- Fixes a rebound clip permanently under one leaf of a trailer spring, and stops it creeping along the leaf.
- Datum: the clip's underside. The clip is 3.42 mm thick, and the leaf above it 7.94 mm.
- Both have an 8.2 mm hole. The leaf's top face has a 90° countersink, 15 mm across.
- Another leaf slides over that top face, so nothing may reach it.
- Below the clip there is free space.
- The leaf is already hardened and must not be heated.
- Load: sideways drag from the sliding leaves, and jerks as the axle drops.
- 40,000 a year; exposed to salt spray.

The joint has to be closed cold, so the steel must be soft: C10C, cold headed from wire. The shank is 8 mm, an easy fit in the 8.2 mm holes.

The large head goes below, where there is room. It is 16 mm across, twice the shank, and 5 mm high with a 2 mm edge radius. It spreads the pull over the clip.

The tail is upset into the countersink. As set, it widens from 8 to 14.2 mm over 3.1 mm and ends 0.4 mm under the leaf's face, so the sliding leaf passes clear. Set length under the head is 10.96 mm. A straight shank of 14 mm supplies the metal: the extra 3.04 mm holds 153 mm³, and the cone needs about 152. Some of that goes into swelling the shank to fill its hole, so the tail may come out slightly small, but it won't overfill.

The part in FreeCAD (millimetres):

```python
"""Rivet. As set, its tail upset into the countersink; the origin is under the head."""

import FreeCAD as App
import Part
from FreeCAD import Vector

LEAF_T = 7.938  # 5/16 inch
CLIP_T = 3.42
RIVET_D = 8
RIVET_HEAD_D = 16
RIVET_HEAD_H = 5
RIVET_HEAD_R = 2
RIVET_SINK_D = 15  # 90 degree countersink in the clip leaf, for the upset tail of an 8 x 14 rivet
RIVET_RECESS = 0.4  # under the sliding face
RIVET_GRIP = CLIP_T + LEAF_T - RIVET_RECESS

tail_r = RIVET_SINK_D / 2 - RIVET_RECESS
tail_h = tail_r - RIVET_D / 2

head = Part.makeCylinder(RIVET_HEAD_D / 2, RIVET_HEAD_H, Vector(0, 0, -RIVET_HEAD_H))
rim = [e for e in head.Edges if e.BoundBox.ZMax < -RIVET_HEAD_H / 2]
head = head.makeFillet(RIVET_HEAD_R, rim)

shank = Part.makeCylinder(RIVET_D / 2, RIVET_GRIP - tail_h)
tail = Part.makeCone(RIVET_D / 2, tail_r, tail_h, Vector(0, 0, RIVET_GRIP - tail_h))
rivet = head.multiFuse([shank, tail]).removeSplitter()

result = rivet
Part.show(result)
```
